Inside the head of a linear axis, a steel cover strip 62 mm wide and 0.15 mm thick slides over a pair of bars, 54 mm apart, that hold it off the metal for 4,000 km. Each bar lies in a groove 5.4 mm wide; heights count from the groove's floor and lengths from its middle. The strip's underside runs level at 3 mm out to ±133 mm, then bends down by 30° on a 45 mm radius. The groove has pockets 25 mm long and 4.5 mm deep at ±50 mm, and is 3 mm deeper from 137 mm outward at both ends; the metal beside it stands at 2 mm out to 135 mm, then slopes away and is down to -3 mm at 151 mm. The strip pulls with 12 N, up to 35 N when hot. There is no lubrication, and 2,000 bars a year are needed.

Dry steel on a narrow edge for thousands of kilometres calls for a slippery plastic, and the load is small: 2 × 35 N × sin 15° = 18 N at each bend, shared by two bars. I choose acetal. The shape is flat in side view, so it is laser cut from sheet and needs no mould. The sheet is planed to 5 mm first, because as extruded it can be up to 0.7 mm thicker and would not enter the 5.4 mm groove.

The top edge follows the strip: level at 3 mm, then round the 45 mm radius to the bar's ends at ±152 mm. There the curve has dropped below the groove's floor, so from ±140 mm the bar has feet 3 mm deep that keep material under the strip. Two tabs, 20 mm long and 4 mm deep, drop into the pockets and stop the bar from travelling with the strip. No screws are needed. Wear at the ends has to be watched.

CAD program (build123d, mm):

```python
"""Sliding bar. The groove's floor lies at z = 106."""

import math
from build123d import *

PROFILE_L = 1240
PROFILE_H = 92
SLIDE_TOP = 117
STRIP_T = 0.15
STRIP_Z, STRIP_FLAT_X, STRIP_R, STRIP_TURN = 109, 133, 45, 30  # its hump inside the slide
STRIP_SIN, STRIP_COS = math.sin(math.radians(STRIP_TURN)), math.cos(math.radians(STRIP_TURN))
STRIP_SLOPE = (STRIP_Z - PROFILE_H - (2 * STRIP_R + STRIP_T) * (1 - STRIP_COS)) / STRIP_SIN  # straight between the bends
STRIP_DOWN_X = STRIP_FLAT_X + (2 * STRIP_R + STRIP_T) * STRIP_SIN + STRIP_SLOPE * STRIP_COS
BAR_T = 5
BAR_L = 304
BAR_Z = 106
BAR_FOOT_X, BAR_FOOT_Z = 140, 103  # the bars' ends carry the strip clear of the metal that slopes away beside them
BAR_TAB_X, BAR_TAB_L, BAR_TAB_DEEP = 50, 20, 4
SIDES = (-1, 1)


def area(u0, u1, v0, v1, mode=Mode.ADD):
    """A rectangle between limits, in the open sketch."""
    with Locations(((u0 + u1) / 2, (v0 + v1) / 2)):
        Rectangle(abs(u1 - u0), abs(v1 - v0), mode=mode)


def under_strip(h, x0, x1, z):
    """The side view from x0 to x1 of all that lies over z and under the line h above the strip's underside."""
    brow = Vector(STRIP_FLAT_X + (STRIP_R + h) * STRIP_SIN, STRIP_Z - STRIP_R + (STRIP_R + h) * STRIP_COS)
    foot = brow + Vector(STRIP_COS, -STRIP_SIN) * STRIP_SLOPE
    with BuildSketch() as side:
        with BuildLine():
            Polyline((STRIP_FLAT_X, STRIP_Z + h), (0, STRIP_Z + h), (0, 0), (PROFILE_L, 0), (PROFILE_L, PROFILE_H + h), (STRIP_DOWN_X, PROFILE_H + h))
            TangentArc((STRIP_DOWN_X, PROFILE_H + h), foot, tangent=(-1, 0))
            Line(foot, brow)
            TangentArc((STRIP_FLAT_X, STRIP_Z + h), brow, tangent=(1, 0))
        make_face()
        mirror(about=Plane.YZ)
        area(x0, x1, z, SLIDE_TOP, Mode.INTERSECT)
    return side.sketch


with BuildPart() as bar:
    with BuildSketch(Plane.XZ):
        add(under_strip(0, -BAR_L / 2, BAR_L / 2, BAR_Z))
        for side in SIDES:
            area(side * BAR_TAB_X - BAR_TAB_L / 2, side * BAR_TAB_X + BAR_TAB_L / 2, BAR_Z - BAR_TAB_DEEP, BAR_Z)
            add(under_strip(0, side * BAR_FOOT_X, side * BAR_L / 2, BAR_FOOT_Z))
    extrude(amount=BAR_T / 2, both=True)

result = bar.part
```
